A warning beacon stands beside the top rail of a concrete screed's steel cage and needs a seat there. The rail is a level 35 mm round tube with a 2 mm wall. Measured from the tube's axis, the beacon's centre is 38 mm outward, and its base sits just above the top of the tube. The beacon weighs 0.26 kg, has a 76 mm round base and is held by an M10 stud 20 mm long, with a lock nut 11.4 mm high that must be reached from below. The engine shakes the cage, and the machine lives outdoors. Fifty a year.

Because the rail is mild steel, a flat S235 plate welded on top of it is the simplest seat. It is laser-cut and painted with the cage.

The plate is 60 mm wide and reaches from 14 mm inside the tube's axis to 68 mm outside it. The overlap gives a line of contact on the tube with room for a weld on both sides. The outer corners have a 25 mm radius, so they stay within the beacon's round base.

The stud sets the thickness: 6 mm of plate and 11.4 mm of nut leave 2.6 mm of thread showing, enough for the nut's locking ring to grip. The 11 mm hole is 38 mm out, which keeps the nut's flange almost 10 mm clear of the tube's side.

The part in OpenSCAD (millimetres):

```openscad
// Beacon pad.

$fn = 96;

BEACON_OUT = 38;
BEACON_PAD_T = 6;
CLEAR_10 = 11;

// The outline round corners [x, y, radius] of an upright rectangle about x = 0.
module contour(points) {
    hull()
        for (p = points)
            translate([p[0] - sign(p[0]) * p[2], p[1]])
                circle(r = p[2]);
}

linear_extrude(height = BEACON_PAD_T)
    difference() {
        contour([
            [-30, -14 + 6, 6],
            [30, -14 + 6, 6],
            [30, BEACON_OUT + 30 - 25, 25],
            [-30, BEACON_OUT + 30 - 25, 25]
        ]);
        translate([0, BEACON_OUT])
            circle(d = CLEAR_10);
    }
```
